A loudspeaker looks out of the robot's chest, and two voltage converters need a place behind it. Please design one support for all three.

Heights are from the torso floor, depths from the loudspeaker's back plane.

- Loudspeaker: 0.75 kg, 98 wide, 80 deep, from 73.5 to 243.5 high. M4 threads at ±30 across, 158.5 and 218.5 high. Its lead leaves the back at 138.5.
- Large converter: 0.19 kg, 64 wide, 64 high, 28 deep, two M3 lugs at ±38, 70.5 high.
- Small converter: 0.03 kg, 44 wide, 26 high, 14 deep, two M3 lugs at ±28, 22.5 high.
- Floor: M4 threads at ±30, 15 mm ahead of the plane.
- Circuit boards begin 5 mm behind the plane; within 40 mm of the middle, only 83 mm behind it.

Allow for a 1 g jolt when the robot meets a sill. Five a year.

One upright sheet can carry the loudspeaker on its front and the converters on its back, so the support is an angle: laser cut from 3 mm aluminium 5052 and bent once.

The web is 84 mm wide and 228.5 mm high, and takes 3 of the 5 mm in front of the boards. The foot turns forward, under the loudspeaker, where the floor is free; it is 28 mm deep over the web.

A 1 g jolt on the loudspeaker gives 7.4 N × 158 mm = 1.2 N m at the foot, and its overhang adds 0.3. On 84 × 3² / 6 = 126 mm³ that is 12 MPa.

The converters' M3 threads are tapped in the web, since nuts on the front would be hard to reach under the loudspeaker. The large converter's threads leave 2.5 mm to the edge. A 24 mm hole passes the loudspeaker's lead.

The model, in FreeCAD:

```python
"""Speaker bracket."""

import math
import FreeCAD as App
import Part
from FreeCAD import Vector

CLEAR = {1.6: 1.8, 2: 2.4, 3: 3.4, 4: 4.5, 5: 5.5, 6: 6.6}
SKIN = 1.5
STOUT = 3
PLATE = 4
SERVO_SUPPLY = (64, 64, 28)
LOGIC_SUPPLY = (44, 26, 14)
TORSO_D = 230
FLOOR_TOP = SKIN + PLATE
SPEAKER = (98, 170, 80)
SPEAKER_V = 164
SPEAKER_PROUD = 20
SPEAKER_BACK = TORSO_D / 2 + SPEAKER_PROUD - SPEAKER[2]
SPEAKER_SCREWS = [(y, v) for y in (-30, 30) for v in (0, 60)]
SPEAKER_FOOT_SCREWS = [(SPEAKER_BACK + 15, y) for y in (-30, 30)]
SUPPLY_V = {"servo": 76, "logic": 28}
UP = Vector(0, 0, 1)
AHEAD = Vector(1, 0, 0)


def angle_bracket(width, height, length, t, web_corner, corner=3):
    """An upright web on x = 0 to t, with a foot on z = 0 that reaches to x = length.
    The inside radius of the bend is the thickness."""
    def point(x, z):
        return Vector(x, -width / 2, z)

    def bend(r):
        middle = 2 * t - r * math.sqrt(0.5)
        return Part.Arc(point(2 * t - r, 2 * t), point(middle, middle), point(2 * t, 2 * t - r)).toShape()

    foot = Part.makePolygon([point(2 * t, 0), point(length, 0), point(length, t), point(2 * t, t)])
    web = Part.makePolygon([point(t, 2 * t), point(t, height), point(0, height), point(0, 2 * t)])
    profile = Part.Face(Part.Wire([bend(2 * t)] + foot.Edges + [bend(t)] + web.Edges))
    body = profile.extrude(Vector(0, width, 0))

    def corners(shape, x, z):
        return [e for e in shape.Edges
                if abs(e.Length - t) < 1e-4
                and (e.CenterOfMass - Vector(x, math.copysign(width / 2, e.CenterOfMass.y), z)).Length < 1e-4]

    body = body.makeFillet(web_corner, corners(body, t / 2, height))
    return body.makeFillet(corner, corners(body, length, t / 2))


SPEAKER_V0 = SPEAKER_V - FLOOR_TOP
SUPPLY_SCREWS = {"servo": SERVO_SUPPLY[0] / 2 + 6, "logic": LOGIC_SUPPLY[0] / 2 + 6}


def make_speaker_bracket():
    """Holds the loudspeaker in front, and both converters behind.
    z = 0 is the top of the torso floor; x = 0 is the web's back, 3 mm behind the loudspeaker's back plane.
    SPEAKER_V and SUPPLY_V are heights over the torso's underside, which lies FLOOR_TOP lower."""
    bracket = angle_bracket(84, SPEAKER_V0 + 70, 28, STOUT, 8)
    holes = []

    def drilled(d, place, direction):
        holes.append(Part.makeCylinder(d / 2, STOUT + 2, place - direction, direction))

    for x, y in SPEAKER_FOOT_SCREWS:
        drilled(CLEAR[4], Vector(x - SPEAKER_BACK + STOUT, y, 0), UP)
    for y, v in SPEAKER_SCREWS:
        drilled(CLEAR[4], Vector(0, y, SPEAKER_V0 + v), AHEAD)
    # M3 threads, plain at their major diameter
    for name, y in SUPPLY_SCREWS.items():
        for side in (-1, 1):
            drilled(3, Vector(0, side * y, SUPPLY_V[name] - FLOOR_TOP), AHEAD)
    drilled(24, Vector(0, 0, SPEAKER_V0 - 20), AHEAD)
    return bracket.cut(holes)


result = make_speaker_bracket()
Part.show(result)
```
